- The spindle of a panel potentiometer: it takes a push-on knob and turns two rotors.
- Datum: the panel's rear face, on the axis; distances are in front of it or behind it.
- Knob: 6 mm bore, 18 teeth, 8 mm deep, held by spring grip. Shaft tip 15 in front.
- Bearing: reamed 4.5 mm bore, from 1.4 behind to 5 in front, where its end face takes push. Total side play at the tip 0.3 mm or less. Damping grease must be stored in it.
- Stop plate: 1.65 to 2.65 behind. Its hole is a 2.85 mm square, 0.25 off axis, with corners limited to 3.75 diameter. The shaft must hold it against pull.
- Spring washer: 4.6 mm hole, round the shaft from 1.4 to 1.65 behind. It draws the shaft back onto the bearing's end face.
- Rotors: two, stacked from 3.525 to 8.525 behind; bores 1.76 with a flat 0.41 from the axis, opposite the square's offset. Two crush ribs facing the flat stand 0.81 from the axis. The front one seats on the shaft.
- Loads: 0.39 N·m between knob and stop plate; 78 N push and pull.
- Quantity: 2,000,000 a year.

Teeth, slot, off-centre key and flatted tail would each need a cut in bar stock. Die-cast zinc gives them all at once. Only the journal, its grease groove and the shoulder are then turned, and the shaft is nickel plated.

The 4.45 mm journal leaves 0.05 mm of play, which is about 0.2 mm at the tip. A groove 2 mm long, down to 4.2 mm diameter, stores the grease.

The slot is 8 mm deep, 1.1 mm wide at its root and 1.4 at the tip. The halves are cast with draft, then spread until the teeth stand parallel, so they spring against the knob.

The key is 2.8 mm square: 390/(0.208 x 2.8³) = 85 MPa in shear. Two ears, 1.8 mm wide and 0.36 thick, are staked up from it behind the stop plate; 78 N puts about 60 MPa on them. The 1.7 mm tail only turns the rotors. Its flat lies 0.45 mm from the axis, a slight press in their bores. Key and tail have tapered lead-ins.

The model, in FreeCAD:

```python
"""Shaft. The halves are cast with draft. At assembly they are spread until the teeth stand parallel, and the key is staked.

z runs forward along the axis; the panel's rear face is at z = 9.55 (MOUNT_Z).
"""

import math
import FreeCAD as App
import Part
from FreeCAD import Vector

COVER_T, GANG, FRONT_H, PLATE_T = 0.8, 2.5, 3.75, 2.5
PLATE_Z = COVER_T + GANG + FRONT_H
MOUNT_Z = PLATE_Z + PLATE_T  # the face that seats on the panel
DRAFT = 0.5
NECK_H = 5
BORE_D = 4.5
STOP_ROOM_H = 1.1
SHAFT_D, SHAFT_L, TEETH, TEETH_L, TOOTH_H, TOOTH_DRAFT = 6, 15, 18, 8, 0.4, 0.75
TIP_D, TIP_H, SLOT_W, BAND_CHAMFER = 5, 0.9, 1.1, 0.2
MARK_D, MARK_H, MARK_Y = 1.4, 0.1, 1.55
JOURNAL_D = BORE_D - 0.05
GROOVE_D, GROOVE_L, GROOVE_RAMP = 4.2, 2, 0.35  # stores the damping grease, which adds 7 mN m at 60 degrees a second
KEY_D, KEY_AF, KEY_OFFSET = 3.7, 2.8, 0.25  # a square, off centre so that the stop plate fits one way round
SHAVE_W, SHAVE_T, EAR_L = 1.8, 0.25, 0.35  # two ears are staked up from the key against the stop plate
TAIL_D, TAIL_FLAT, TAIL_Z, LEAD_IN, LEAD_ANGLE = 1.7, 0.45, 1.4, 0.2, 25
STOP_T = 1
SPRING_H = 0.25
KEY_Z = PLATE_Z + STOP_ROOM_H - SPRING_H
STOP_Z = KEY_Z - STOP_T
SHOULDER_Z = MOUNT_Z + NECK_H
GROOVE_Z = (KEY_Z + SHOULDER_Z - GROOVE_L) / 2
TIP_Z = MOUNT_Z + SHAFT_L
PIN_T = 0.25
FIRST_ROW = 5
FRONT_Z = MOUNT_Z - FIRST_ROW - PIN_T / 2  # the front wafer's printed face
ROTOR_T = 0.7
WIPER_ROOM = 0.9
COLLAR_Z = FRONT_Z + WIPER_ROOM + ROTOR_T


def make_face(points):
    return Part.Face(Part.makePolygon(points + points[:1]))


def make_disc(d, z):
    return Part.Face(Part.Wire(Part.makeCircle(d / 2, Vector(0, 0, z))))


def turn(profile):  # profile holds (radius, z) pairs
    face = make_face([Vector(x, 0, z) for x, z in profile])
    return face.revolve(Vector(0, 0, 0), Vector(0, 0, 1), 360)


def key_section(z, play=0):  # carries the stop torque
    af = KEY_AF + play
    square = Part.makePlane(af, af, Vector(-KEY_OFFSET - af / 2, -af / 2, z))
    return make_disc(KEY_D + play, z).common(square).Faces[0]


def tail_section(z, play=0):  # drives the rotors
    flat = Part.makePlane(TAIL_D, TAIL_D, Vector(TAIL_FLAT + play / 2, -TAIL_D / 2, z))
    return make_disc(TAIL_D + play, z).cut(flat).Faces[0]


def make_damping_grease():  # fills the journal's groove, and creeps from there into the bearing
    return turn([
        (JOURNAL_D / 2, 0),
        (JOURNAL_D / 2, GROOVE_L),
        (GROOVE_D / 2, GROOVE_L - GROOVE_RAMP),
        (GROOVE_D / 2, GROOVE_RAMP),
    ])


formed = True

r, teeth_z, spread = SHAFT_D / 2, TIP_Z - TEETH_L, DRAFT if formed else 0

# key and tail, each with a tapered lead-in at its lower end
lead_play = -2 * (2 * LEAD_IN) * math.tan(math.radians(LEAD_ANGLE))
key_face = key_section(COLLAR_Z + 2 * LEAD_IN)
tail_face = tail_section(TAIL_Z + 2 * LEAD_IN)

key = key_face.extrude(Vector(0, 0, KEY_Z - COLLAR_Z - 2 * LEAD_IN))
key_lead = Part.makeLoft([key_face.OuterWire, key_section(COLLAR_Z, lead_play).OuterWire], True, False)
tail = tail_face.extrude(Vector(0, 0, COLLAR_Z - TAIL_Z - 2 * LEAD_IN))
tail_lead = Part.makeLoft([tail_face.OuterWire, tail_section(TAIL_Z, lead_play).OuterWire], True, False)
shaft = key.fuse(key_lead).fuse(tail).fuse(tail_lead)

if formed:
    ear_y = KEY_AF / 2 + (EAR_L - SHAVE_T) / 2
    ear_w = SHAVE_T + EAR_L
    shave_h = STOP_Z - COLLAR_Z
    ear_h = shave_h * SHAVE_T / ear_w
    for y in (ear_y, -ear_y):
        shaving = Part.makeBox(SHAVE_W, ear_w, shave_h, Vector(-SHAVE_W / 2, y - ear_w / 2, COLLAR_Z))
        ear = Part.makeBox(SHAVE_W, ear_w, ear_h, Vector(-SHAVE_W / 2, y - ear_w / 2, STOP_Z - ear_h))
        shaft = shaft.cut(shaving).fuse(ear)

# journal, band and toothed end
body = turn([
    (0, KEY_Z),
    (JOURNAL_D / 2 - LEAD_IN / 2, KEY_Z),
    (JOURNAL_D / 2, KEY_Z + LEAD_IN / 2),
    (JOURNAL_D / 2, SHOULDER_Z),
    (r - BAND_CHAMFER, SHOULDER_Z),
    (r, SHOULDER_Z + BAND_CHAMFER),
    (r, teeth_z),
    (r - (TEETH_L - TIP_H) * math.tan(math.radians(DRAFT - spread)), TIP_Z - TIP_H),
    (TIP_D / 2, TIP_Z),
    (0, TIP_Z),
])
shaft = shaft.fuse(body).removeSplitter()
shaft = shaft.cut(make_damping_grease().translated(Vector(0, 0, GROOVE_Z)))

# flutes between the teeth, leaning towards the axis
flute_h = TEETH_L + 1
flute = make_face([
    Vector(r - TOOTH_H, 0, teeth_z),
    Vector(r + TOOTH_H / 2, -1.5 * TOOTH_H, teeth_z),
    Vector(r + TOOTH_H / 2, 1.5 * TOOTH_H, teeth_z),
]).extrude(Vector(-flute_h * math.tan(math.radians(TOOTH_DRAFT - spread)), 0, flute_h))
for i in range(TEETH):
    shaft = shaft.cut(flute.rotated(Vector(0, 0, 0), Vector(0, 0, 1), i * 360 / TEETH))

# slot between the halves, wider towards the tip
slot_h = TEETH_L + 1
slot_top = SLOT_W / 2 + slot_h * math.tan(math.radians(DRAFT + spread))
slot = make_face([
    Vector(-SHAFT_D, -SLOT_W / 2, teeth_z),
    Vector(-SHAFT_D, SLOT_W / 2, teeth_z),
    Vector(-SHAFT_D, slot_top, teeth_z + slot_h),
    Vector(-SHAFT_D, -slot_top, teeth_z + slot_h),
]).extrude(Vector(2 * SHAFT_D, 0, 0))
shaft = shaft.cut(slot)

# ejector marks
for y in (MARK_Y, -MARK_Y):
    shaft = shaft.cut(Part.makeCylinder(MARK_D / 2, MARK_H, Vector(0, y, TIP_Z - MARK_H)))

result = shaft
Part.show(result)
```
